Please design the piece that closes the front of a 40 mm air cylinder and guides its 12.7 mm chromed rod. Sizes run rearward from the cylinder's front face.

The cylinder offers a 44.4 mm recess 3 mm deep, then a 41 mm seat to 22.5 mm. A housing bolts flat against the front, with a 24 × 20 mm opening round the rod. An air port, 10 mm across, enters the seat 15.8 mm back and must stay free. The piston's front face stops against this piece at 22.5 mm, with up to 880 N.

It carries bought parts: a sintered bush 15.88 × 12.7 long, a U-cup 19.05 × 3.2, a cased wiper 19.05 × 3.2, and an O-ring of 37 mm bore and 2 mm cord. The rod can push the bush sideways with 800 N. Air reaches 7 bar, unoiled; dust comes from the front. Yearly need: 500.

Everything here is round and coaxial, so the gland is turned from 6061-T6 bar and anodised.

A 44 mm flange, 2.92 thick, drops into the 3 mm recess, and the housing traps it there, so it needs no screws. Behind it a 40.93 mm spigot centres the gland. Its 37.8 mm groove squeezes the O-ring by 20%: a 1.6 mm gap for a 2 mm cord.

The spigot ends at 10 mm. From there a 25 mm nose runs to 22.5 mm, leaving 8 mm all round for air from the port. The nose is also the forward stop, at under 3 MPa.

From the front come wiper, bush and U-cup. The wiper keeps dust out of the bush, and the seal sits on the pressure side, in a closed groove 3.8 mm wide into which it is folded. The 13 mm bore stays clear of the rod, so bronze is the only metal here that touches the chrome.

CAD program (CadQuery, mm):

```python
"""Gland. The flange's front on z = 0, the nose toward -z."""

import cadquery as cq

CHAMFER = 0.5
EDGE = 0.3
GLAND_SEAT_D = 41
FLANGE_D, FLANGE_T = 44, 2.92
GLAND_L, SPIGOT_L, GLAND_NOSE_D, GLAND_BORE, GLAND_PLAY = 22.5, 10, 25, 13, 0.07  # the coats take up 0.04 of the play
GLAND_RING_AT, GLAND_GROOVE_D, GLAND_GROOVE_W = 6.8, 37.8, 2.7
WIPER_D = 19.05
WIPER_W = 3.2
BUSH_D = 15.88
BUSH_L = 12.7
SEAL_AT = 16.9
SEAL_GROOVE_D = 19.05
SEAL_GROOVE_W = 3.8


def revolved(*outline):
    """A solid of revolution about z, from (radius, z) corners."""
    return cq.Workplane("XZ").polyline(outline).close().revolve(360, (0, 0, 0), (0, 1, 0))


def gland_outlines():
    """(radius, z) of the outside from the nose to the flange's rim, and of the wiper's and the bush's seats from the front."""
    spigot, nose, wiper, bush = (GLAND_SEAT_D - GLAND_PLAY) / 2, GLAND_NOSE_D / 2, WIPER_D / 2, BUSH_D / 2
    rear = [(nose - CHAMFER, -GLAND_L), (nose, CHAMFER - GLAND_L), (nose, -SPIGOT_L), (spigot - CHAMFER, -SPIGOT_L),
            (spigot, CHAMFER - SPIGOT_L), (spigot, -FLANGE_T), (FLANGE_D / 2, -FLANGE_T)]
    bore = [(wiper + EDGE, 0), (wiper, -EDGE), (wiper, -WIPER_W), (bush + EDGE, -WIPER_W), (bush, -WIPER_W - EDGE),
            (bush, -WIPER_W - BUSH_L), (GLAND_BORE / 2, -WIPER_W - BUSH_L)]
    return rear, bore


rear, bore = gland_outlines()
gland = revolved((FLANGE_D / 2, 0), *reversed(rear), (GLAND_BORE / 2, -GLAND_L), *reversed(bore))
grooves = (
    cq.Workplane("XZ")
    .moveTo(GLAND_GROOVE_D / 2, -GLAND_RING_AT)
    .rect(FLANGE_D, GLAND_GROOVE_W, centered=(False, True))
    .moveTo(0, -SEAL_AT - SEAL_GROOVE_W / 2)
    .rect(SEAL_GROOVE_D / 2, SEAL_GROOVE_W, centered=(False, True))
    .revolve(360, (0, 0, 0), (0, 1, 0))
)

result = gland.cut(grooves)
```
